Roof of a racing quadcopter, 300 a year. It closes the frame and carries the radios. Origin at the centre of the four rotors, x forward, y left, mm.

- Eight posts with M3 threads below: (49.5, ±15.5), (19.5, ±23.5), (-10.5, ±23.5), (-39, ±15).
- Four M3 screw tips at (19.75, ±15.25) and (-10.75, ±15.25) rise 0.5 mm above its underside.
- A fin on top takes an M3 screw at (31.5, 0). A 1.3 mm whip antenna with a thin lead passes at (42, 0) and needs a conducting ground plane round its foot.
- The camera pivots at x = 41, 13.5 mm below the underside. Its 11 mm lens barrel must be stopped at 50 degrees upward.
- Two radio modules, 18 mm long, are taped underneath at x = -23, covering y = -13 to 13.
- An antenna holder hooks on the rear edge at x = -35 over a width of 15 mm.
- Propellers sweep 58 mm round (±62, ±78.5).

Most of what this plate does is hold things at fixed places, so it is a flat routed piece of 1.5 mm 7075-T6, black anodised. Metal also gives the whip its ground plane, but only once the lead's braid is joined to it, and the anodising insulates. So the braid is opened out and soldered to a piece of copper tape, 8 x 10 mm and pierced for the whip, which sticks to the underside round the hole, from x = 36 to 44. Its 75 mm² over some 0.05 mm of adhesive and anodising, with a permittivity of about 3, make 8.85 x 3 x 75 / 50 = 40 pF. At the whip's 2.4 GHz that is 1.7 ohm, little beside the whip's own 36, so the plate needs no bare spot. I keep the tape's adhesive a plain, insulating one: a bare joint would tie the frame to the battery's minus, and one chafed wire could then short through the thin lead.

The front edge doubles as the camera's upper stop. For an 11 mm barrel at 50 degrees it must lie at 41 + (13.5 cos 50° - 5.5) / sin 50° = 45.1 mm, so I notch the nose back to there between the front lobes.

Lobes carry the outline to each post, and the front ones stay about 3 mm outside the propeller discs. At the tail the edge is straight at x = -35 for the holder.

Four 3.2 mm holes clear the tips of the board screws, and a 2.5 mm hole passes the whip's lead. A 13 mm centre hole, eight radial slots and two side slots take out mass; the area over the radios stays whole for their tape.

CAD program (FreeCAD, mm):

```python
"""Top deck."""

import math
import FreeCAD as App
import Part
from FreeCAD import Vector

SIDES = (1, -1)  # left, right
M3_CLEAR = 3.2
STRAP_T = 1
BATTERY_H = 28
BASE_T = 2
ARM_T = 5
PLATE_T = 1.5
PAD_T = 4  # pad between the battery and the base plate
POST_L = 23
BASE_Z = STRAP_T + BATTERY_H + PAD_T
ARM_Z = BASE_Z + BASE_T
ARM_TOP = ARM_Z + ARM_T
MID_TOP = ARM_TOP + PLATE_T
DECK_Z = MID_TOP + POST_L
STACK_X, STACK_PITCH = 4.5, 30.5  # the standard 30.5 mm board stack
FRONT_POST, REAR_POST = (49.5, 15.5), (-39, 15)
MID_POSTS = [(STACK_X + 15, 23.5), (STACK_X - 15, 23.5)]
FIN_SCREW = (31.5, 0)
STACK_HOLES = [(i * STACK_PITCH / 2, j * STACK_PITCH / 2) for i in SIDES for j in SIDES]
DECK_FRONT, DECK_SIDE, DECK_TAIL_SIDE, DECK_REAR, EAR = 47.5, 21, 18, -35, 3.2
DECK_HOLE_D, DECK_SLOT_W, DECK_SLOT_FROM = 13, 3, 9.5
DECK_SLOTS_TO = {0: 17, 45: 17.5, 90: 14.5, 135: 17.5}  # heading: outer end
SIDE_SLOT = (32.5, 15.8, 18, 5.5)  # x, y, length, width
CAMERA_AT = (41, 0, ARM_TOP + 11)
LENS_D = 11
TILT_HIGH = 50
LENS_STOP_X = CAMERA_AT[0] + ((DECK_Z - CAMERA_AT[2]) * math.cos(math.radians(TILT_HIGH)) - LENS_D / 2) / math.sin(math.radians(TILT_HIGH))
WHIP_X = 42
WHIP_HOLE = 2.5


def turned(points, x, y, heading):
    """Points of a local plan that lies at x, y and heads so; radii stay."""
    c, s = math.cos(math.radians(heading)), math.sin(math.radians(heading))
    return [(x + u * c - v * s, y + u * s + v * c, *rest) for u, v, *rest in points]


def both(points):
    """The left half and its mirror image, in order round the outline."""
    return [*points, *[(x, -y, *rest) for x, y, *rest in reversed(points)]]


def rounded(corners):
    """A face through corners (x, y, radius)."""
    points = [Vector(x, y, 0) for x, y, r in corners]
    arcs = []
    for i, (x, y, r) in enumerate(corners):
        p = points[i]
        back = (points[i - 1] - p).normalize()
        ahead = (points[(i + 1) % len(points)] - p).normalize()
        inward = (back + ahead).normalize()
        angle = back.getAngle(ahead) / 2
        length = r / math.tan(angle)
        arcs.append((p + back * length, p + inward * (r / math.sin(angle) - r), p + ahead * length))
    edges = []
    for i, (start, middle, end) in enumerate(arcs):
        edges.append(Part.LineSegment(arcs[i - 1][2], start).toShape())
        edges.append(Part.Arc(start, middle, end).toShape())
    return Part.Face(Part.Wire(edges))


def ear(post, front, rear):
    """The corners of a lobe round a post, between edges at y = front and y = rear."""
    x, y = post
    return [(x + EAR + 0.8, front, 1.2), (x + EAR, y + EAR, 2.8), (x - EAR, y + EAR, 2.8), (x - EAR - 0.8, rear, 1.2)]


def stack_holes():
    return turned(STACK_HOLES, STACK_X, 0, 0)


def hole(x, y, diameter):
    return Part.makeCylinder(diameter / 2, PLATE_T, Vector(x, y, 0))


def slot(x, y, length, width, heading=0):
    """A cutter for a slot centred at x, y, with its overall length along the heading."""
    r = width / 2
    s = length / 2 - r
    plan = [(-s, -r), (s, -r), (s + r, 0), (s, r), (-s, r), (-s - r, 0)]
    a, b, c, d, e, f = [Vector(u, v, 0) for u, v in turned(plan, x, y, heading)]
    outline = [Part.LineSegment(a, b), Part.Arc(b, c, d), Part.LineSegment(d, e), Part.Arc(e, f, a)]
    return Part.Face(Part.Wire([g.toShape() for g in outline])).extrude(Vector(0, 0, PLATE_T))


(fx, fy), (rx, ry) = FRONT_POST, REAR_POST
nose = [(LENS_STOP_X, 5, 2), (DECK_FRONT, 8, 2), (DECK_FRONT, fy - EAR, 1.2), (fx + EAR, fy - EAR, 3), (fx + EAR, fy + EAR, 3), (46, fy + EAR, 3), (43, DECK_SIDE, 3)]
tail = [(rx - EAR, DECK_TAIL_SIDE, 3), (rx - EAR, ry - EAR, 3), (rx + 1.5, ry - EAR, 1.5), (DECK_REAR, 9, 3)]
half = nose + ear(MID_POSTS[0], DECK_SIDE, DECK_SIDE) + ear(MID_POSTS[1], DECK_SIDE, DECK_TAIL_SIDE) + tail
part = rounded(both(half)).extrude(Vector(0, 0, PLATE_T))

cutters = [hole(STACK_X, 0, DECK_HOLE_D)]
for heading, to in DECK_SLOTS_TO.items():
    for angle in (heading, heading + 180):
        x, y = turned([((DECK_SLOT_FROM + to) / 2, 0)], STACK_X, 0, angle)[0]
        cutters.append(slot(x, y, to - DECK_SLOT_FROM, DECK_SLOT_W, angle))
for x, y in both([SIDE_SLOT[:2]]):
    cutters.append(slot(x, y, *SIDE_SLOT[2:]))
for x, y in [*both([FRONT_POST, *MID_POSTS, REAR_POST]), *stack_holes(), FIN_SCREW]:
    cutters.append(hole(x, y, M3_CLEAR))
cutters.append(hole(WHIP_X, 0, WHIP_HOLE))  # for the receiver's antenna; copper tape underneath joins its lead's braid to the plate

result = part.cut(cutters)
Part.show(result)
```
